Product: a spray arm whose elbow and wrist must hold their load with the power off. This part drives the joint's wheel.

- Wheel: PTFE-filled acetal, 38 teeth, pitch 3.927 mm (module 1.25), flanks at 15 degrees, teeth 2.52 mm thick at the pitch line, backlash 0.12 mm, cut for a right-hand worm. Axes 31 mm apart. Friction about 0.12, dry.
- Along the shaft from the wheel's middle: thrust bearings, 8 mm bore, start at 19 mm on each side and end at 24.75. Ball bearings, 8 mm bore and 5 mm wide, follow. One end is closed at 30.5 mm.
- The other end is flush with an 8 mm coupling hub at 52 mm; the hub is 8 mm long and has a set screw.
- It is fitted after the wheel, through a 22 mm bore.
- Motor torque 0.55 Nm, thrust 350 N, 190 rpm.
- Water, no grease. 10 a year.

Holding without power asks for a small lead angle, so the worm has one start. The centres leave a pitch diameter of 62 - 47.5 = 14.5 mm, and the lead angle is atan(1.25 / 14.5) = 4.9 degrees, below the friction angle of about 7. That is for dry teeth: under a friction of 0.083 the worm runs back, and water may bring it near that. The loaded joint must be tried wet, with the power off, before anyone relies on its hold.

The wheel's thick teeth and the backlash leave 1.29 mm for the thread at the pitch line. Metal can spare that: it widens to 2.13 mm at its root. The thread is 17 mm across, so it screws in through the 22 mm bore.

Aluminium 6061 is turned and threaded, then hard anodised for a hard face against the dry acetal. Side forces of about 120 N between bearings 55 mm apart, and the thrust acting 7.25 mm off the axis, bend the 11.3 mm core with some 20 MPa.

Shoulders at 19 mm pass the thrust to the needle bearings. The 7.96 mm journals slide in the ball bearings, which therefore take none. A flat 0.6 mm deep and 9 mm long meets the hub's set screw.

The model, in FreeCAD:

```python
"""Worm 20, along Z: the wheel's middle is at z = 0 and the coupling end at +Z."""

import math
import FreeCAD as App
import Part
from FreeCAD import Vector

SHAFT_FLAT = 0.6
BEARING_W = 5

# The sizes of a worm joint.
radius = 40
centres = 31
teeth = 38
shaft_d = 8
shoulder = 19
pressure_angle = 15
root_gap = 1.8

MODULE, WORM_RUN_OUT = 1.25, 6
LEAD = math.pi * MODULE
RADIAL_DEEP = BEARING_W + 0.3
THRUST_T = 5.75
WORM_OUT = 12
WORM_JOURNAL = RADIAL_DEEP


def outline(points):
    """A closed wire in the XZ plane through the (x, z) points."""
    return Part.makePolygon([Vector(x, 0, z) for x, z in points + points[:1]])


def spin(outer):
    """Revolves a turned section about Z; outer is (radius, z) from the lower end up."""
    points = outer + [(0, outer[-1][1]), (0, outer[0][1])]
    return Part.Face(outline(points)).revolve(Vector(0, 0, 0), Vector(0, 0, 1), 360)


def bar_section(d, low, high, edge=0.5):
    return [(d / 2 - edge, low), (d / 2, low + edge), (d / 2, high - edge), (d / 2 - edge, high)]


END_FLAT_L = 9

worm_d = 2 * centres - MODULE * teeth
bush_from = shoulder + THRUST_T
end = radius + WORM_OUT


def worm_section():
    tip, root, journal = worm_d / 2 + MODULE, worm_d / 2 - 1.25 * MODULE - 0.05, shaft_d / 2 - 0.02
    face, thread = shoulder - 0.02, shoulder - WORM_RUN_OUT
    half = [(tip, thread - 2), (root, thread + 1), (root, face), (journal, face)]
    ends = bar_section(2 * journal, -bush_from - WORM_JOURNAL, end)
    return [*ends[:2], *((r, -z) for r, z in half[::-1]), *half, *ends[2:]]


root, deep = worm_d / 2 - 1.25 * MODULE, 2.25 * MODULE + 0.2
flank = root_gap / 2 + deep * math.tan(math.radians(pressure_angle))
gap = outline([(root, -root_gap / 2), (root + deep, -flank), (root + deep, flank), (root, root_gap / 2)])
helix = Part.makeHelix(LEAD, LEAD, root)
sweep = Part.BRepOffsetAPI.MakePipeShell(Part.Wire(helix.Edges))
sweep.setBiNormalMode(Vector(0, 0, 1))
sweep.add(gap)
sweep.build()
sweep.makeSolid()
turn = sweep.shape()

shaft = spin(worm_section())
shaft.rotate(Vector(0, 0, 0), Vector(0, 0, 1), 100)
for k in range(-4, 5):
    shaft = shaft.cut(turn.translated(Vector(0, 0, (k - 0.5) * LEAD)))

flat_x = shaft_d / 2 - SHAFT_FLAT
shaft = shaft.cut(Part.makeBox(shaft_d - flat_x, 2 * shaft_d, END_FLAT_L,
                               Vector(flat_x, -shaft_d, end - END_FLAT_L)))

result = shaft
Part.show(result)
```
